- Joins a powered knee (24 N m) to the strut along the left thigh.
- Datum: knee axis; x back, y up, z outward from the calf link's inner face.
- Bearing ring 51 × 5, z 6.1 to 11.1; clamp ring: six M2 on a 55.4 circle.
- Motor housing: 80 outside, 70 bore, face z = 10.5, four M2 at (±27.7, ±25).
- Strut: face z = 11; 4.5 holes at (-1, 57.5), (20.8, 65); M3 at (5.5, 66), (17.5, 60.5). Thigh force 147 N along x, at y 163.5, z -72.
- Hood: z = 16.35, M3 at (3.4, 48.5).
- Two 8 mm steel bushes, z 8.5 to 11, at (11.1, 38.3), (-3.9, 38.8); up to 830 N. In them stand the 4.97 mm ball feet of the cord idlers' axles, down to z = 7.8.
- Pulley rim: radius 30.8, to z = 16.35; cord 0.75 thick.
- Stop lug: radius 29.5, 9.6 × 3.4, top z = 8.3, swings 60 deg each side of y.
- Felt seal rubs at z = 5.3.
- Calf link swings under the plate: a disc of radius 33, to z = 5; outside it the calf shell, to z = 6.7.
- Sweat, rain. 1,500 yearly.

Bearing seat, bushes and strut must hold their places to each other under load, so one piece of 7075 is milled in two set-ups and anodised.

- The thigh force bends the strut's joint with 147 N × 102 mm = 15 N m. Two round keys, 23 mm apart, take it as about 650 N each, or 41 MPa in shear. The M3 screws clamp the faces against the strut's twist.
- The bearing lies in a pocket against a lip. It stands 0.1 mm proud, so the clamp ring really grips it.
- A raised ring of 34.97 mm radius centres the housing.
- The stop groove leaves 0.2 mm over the lug, which therefore touches only at the ends.
- A fence, 1 mm thick, stands 0.3 mm off the pulley's rim. The cord is 0.75 thick and cannot slip out when slack.
- The bush pockets are upright, so the plate can go on last, over both axle feet. Their round floors are sunk 0.2 mm extra, which leaves the ball feet 0.215 mm. Without it they would have only 0.015 mm, less than the milled depths vary, and a foot could touch bottom before the hood sits on its boss. At least 0.56 mm of metal stays under the floors.

The part in CadQuery (millimetres):

```python
"""Left thigh plate."""

from math import acos, asin, copysign, cos, degrees, radians, sin, sqrt
import cadquery as cq

KNEE_RANGE = (-15, 105)  # from straight to bent by 120
HUB_R = 40
LINK_R = 33
PLATE_BOSS, PLATE_FACE, PLATE_TOP, PLATE_SEAT, PLATE_RAISED = 5.3, 7, 10.5, 11, 12.4
CASE_SCREW_R, CASE_SCREWS = 37.3, (48, 132, 228, 312)
NECK_SCREWS = ((5.5, 66), (17.5, 60.5))
NECK_KEYS = ((-1, 57.5), (20.8, 65))
NECK_KEY = 4.47
CASE_WELL = (1.1, 2, 2)
NECK_WELL = (1.7, 3, 2.1)
KNEE_OD = 51
KNEE_Z = (6.1, 11.1)
KNEE_LIP = 24.25
LEAD_IN = 0.3
RING_SCREW_R = 27.7
STOP_R = 29.5
STOP_WIDTH = 3.4
STOP_ARC = 6
STOP_FLOOR = 8.5
PULLEY_R = 30
DRUM_R = 12
IDLER_R = 8.5
SHEAVE_WIDTH = 3.5
PULLEY_GROOVE = 14.6
DRUM_GROOVES = (17.95, 20.95)
AXLE_R, AXLE_MIDDLE, AXLE_HALF = 40.5, 4, 13.6
HUB_SHIFT = 1
FENCE_R, FENCE_LAP, FENCE_GAP = (31.1, 32.1), 8, 4  # 0.3 off the pulley's rims, too close for the braid to slip out; degrees that it runs on past the cord's landings, and that it leaves open each side of the bottom, where a hex key reaches the pulley's tension screw
HOOD_SCREW_R = 48.6
HOOD_BOSS = 6
STRUT_ROOT = 53


def polar(radius, angle):
    """A point at that angle from +Y, toward +X."""
    return radius * sin(radians(angle)), radius * cos(radians(angle))


def level(z):
    """A workplane at that height."""
    return cq.Workplane("XY", origin=(0, 0, z))


def oblong(x0, x1, y0, y1):
    return [(x0, y0), (x1, y0), (x1, y1), (x0, y1)]


def slot_arc(z, radius, width, first, last):
    """The outline of a round-ended slot about Z, from one angle to the other."""
    def spot(angle, turn):
        return tuple(a + b for a, b in zip(polar(radius, angle), polar(width / 2, angle + turn)))

    middle, ahead = (first + last) / 2, copysign(90, last - first)
    return (
        level(z)
        .moveTo(*spot(first, 0))
        .threePointArc(spot(middle, 0), spot(last, 0))
        .threePointArc(spot(last, ahead), spot(last, 180))
        .threePointArc(spot(middle, 180), spot(first, 180))
        .threePointArc(spot(first, -ahead), spot(first, 0))
        .close()
    )


STOP_SWEEP = (KNEE_RANGE[1] - KNEE_RANGE[0]) / 2
RING_SCREWS = [polar(RING_SCREW_R, 30 + 60 * k) for k in range(6)]
NECK = [(-24.5, 28), (-19, 44, 12), (-8, 53.2, 20), (1, 76.5, 8), (26.5, 66.5, 8), (20.9, 49, 16), (28.5, 24)]
LANDING, LEAVING = (AXLE_HALF + degrees(acos(reach / AXLE_R)) for reach in (PULLEY_R - IDLER_R, DRUM_R + IDLER_R))  # where the cord meets pulley and drum, from the idlers' middle
IDLER_Z = [(z + PULLEY_GROOVE) / 2 for z in DRUM_GROOVES]  # rear and front: each leans from its groove on the drum down to the pulley's
IDLER_LEANS = [degrees(asin((z - PULLEY_GROOVE) / (2 * IDLER_R))) for z in DRUM_GROOVES]
IDLER_TURNS = [90 - AXLE_MIDDLE - way * (LANDING + LEAVING) / 2 for way in (1, -1)]
IDLERS = [
    cq.Location((*polar(AXLE_R, AXLE_MIDDLE + way * AXLE_HALF), z))
    * cq.Location((0, 0, 0), (0, 0, 1), turn)
    * cq.Location((0, 0, 0), (0, 1, 0), lean)
    for way, z, turn, lean in zip((1, -1), IDLER_Z, IDLER_TURNS, IDLER_LEANS)
]
AXLES = [idler * cq.Location((0, 0, way * HUB_SHIFT)) for idler, way in zip(IDLERS, (1, -1))]
AXLE_BALL = 5
BALL_Z = -7.1
BALL_ROOM = 0.2  # extra depth under the axles' ball feet, so that the hood sits on its boss before they touch bottom
BALL_SEATS, BUSH, BUSH_Z = [(axle * cq.Location((0, 0, BALL_Z))).toTuple()[0] for axle in AXLES], 8, (8.5, 11)
PULLEY_Z = (PULLEY_GROOVE - SHEAVE_WIDTH / 2, PULLEY_GROOVE + SHEAVE_WIDTH / 2)
SPIGOT_R, SPIGOT_GAP = (FENCE_R[0], 34.97), (21, 40)
HOOD_SCREW, HOOD_THREAD_FLOOR = polar(HOOD_SCREW_R, AXLE_MIDDLE), 8.5


def make_neck(z0, z1):
    """The neck's outline between two heights, its corners rounded."""
    neck = level(z0).polyline([corner[:2] for corner in NECK]).close().extrude(z1 - z0)
    for x, y, radius in NECK[1:-1]:
        neck = neck.edges("|Z").edges(cq.selectors.NearestToPointSelector((x, y, (z0 + z1) / 2))).fillet(radius)
    return neck


def make_spigot():
    """The bearing's boss with the housing's spigot on it, open toward the idlers."""
    inner, (side, far) = SPIGOT_R[0], SPIGOT_GAP
    near = sqrt(inner**2 - side**2)
    room = (
        level(PLATE_SEAT)
        .moveTo(side, near)
        .threePointArc((0, -inner), (-side, near))
        .lineTo(-side, far)
        .lineTo(side, far)
        .close()
        .extrude(PLATE_RAISED - PLATE_SEAT)
    )
    return level(PLATE_TOP).circle(SPIGOT_R[1]).extrude(PLATE_RAISED - PLATE_TOP).cut(room)


def make_left_thigh_plate():
    plate = level(PLATE_FACE).circle(HUB_R).extrude(PLATE_TOP - PLATE_FACE).union(make_neck(PLATE_FACE, PLATE_TOP))

    # the boss that the felt runs on, and the pad for the neck's screws
    boss = level(PLATE_BOSS).circle(LINK_R - 0.5).extrude(PLATE_FACE - PLATE_BOSS)
    pad = make_neck(PLATE_BOSS, PLATE_FACE).intersect(
        level(PLATE_BOSS).polyline([(-20, 66), (40, 42), (40, 90), (-20, 90)]).close().extrude(PLATE_FACE - PLATE_BOSS)
    )
    plate = plate.union(boss).union(pad)

    # the bearing's boss and the strut's seat, the housing's spigot and the strut's keys
    strut_seat = make_neck(PLATE_TOP, PLATE_SEAT).cut(
        level(PLATE_TOP).polyline(oblong(-30, 30, 0, STRUT_ROOT + 1.5)).close().extrude(PLATE_SEAT - PLATE_TOP)
    )
    keys = level(PLATE_SEAT).pushPoints(NECK_KEYS).circle(NECK_KEY / 2).extrude(PLATE_RAISED - PLATE_SEAT)
    plate = plate.union(strut_seat).union(make_spigot()).union(keys)

    # the knee bearing's bore and its ring's screws
    plate = plate.cut(
        cq.Workplane("XZ")
        .polyline([(0, 4), (KNEE_LIP, 4), (KNEE_LIP, KNEE_Z[0]), (KNEE_OD / 2, KNEE_Z[0]), (KNEE_OD / 2, PLATE_SEAT - LEAD_IN), (KNEE_OD / 2 + LEAD_IN, PLATE_SEAT), (0, PLATE_SEAT)])
        .close()
        .revolve(360, (0, 0, 0), (0, 1, 0))
    )
    for spot in RING_SCREWS:
        plate = plate.cut(level(0).center(*spot).circle(1).extrude(PLATE_RAISED))

    # upright seats for the bushes of the leaning axles' feet, so that the plate goes on last
    for x, y, z in BALL_SEATS:
        plate = plate.cut(level(BUSH_Z[0]).center(x, y).circle(BUSH / 2).extrude(BUSH_Z[1] - BUSH_Z[0]))
        plate = plate.cut(cq.Workplane("XY", origin=(x, y, z - BALL_ROOM)).sphere(AXLE_BALL / 2))

    case_spots = [polar(CASE_SCREW_R, angle) for angle in CASE_SCREWS]
    for z, spots, well, depth in ((PLATE_FACE, case_spots, CASE_WELL, 6), (PLATE_BOSS, NECK_SCREWS, NECK_WELL, 7)):
        hole_r, head_r, head_depth = well
        for x, y in spots:
            plate = plate.cut(level(z).center(x, y).circle(hole_r).extrude(depth))
            plate = plate.cut(level(z).center(x, y).circle(head_r).extrude(head_depth))

    # the fence that keeps an idle cord in the pulley's groove, and the hood's boss
    for way in (1, -1):
        first, last = AXLE_MIDDLE + way * (LANDING - FENCE_LAP), way * (180 - FENCE_GAP)
        fence = slot_arc(PLATE_RAISED, sum(FENCE_R) / 2, FENCE_R[1] - FENCE_R[0], first, last)
        plate = plate.union(fence.extrude(PULLEY_Z[1] - PLATE_RAISED))
    plate = plate.union(level(PLATE_TOP).center(*HOOD_SCREW).circle(HOOD_BOSS / 2).extrude(PULLEY_Z[1] - PLATE_TOP))
    plate = plate.cut(level(HOOD_THREAD_FLOOR).center(*HOOD_SCREW).circle(3 / 2).extrude(PULLEY_Z[1] - HOOD_THREAD_FLOOR))

    # the stop lug's groove: it runs free, and meets only the two ends
    long_slot, wide_slot = (
        slot_arc(STOP_FLOOR - 4, STOP_R, STOP_WIDTH + room, short - STOP_SWEEP - STOP_ARC, STOP_SWEEP + STOP_ARC - short).extrude(4)
        for short, room in ((0.4, 0.4), (2.5, 1))
    )
    return plate.cut(long_slot.union(wide_slot))


result = make_left_thigh_plate()
```
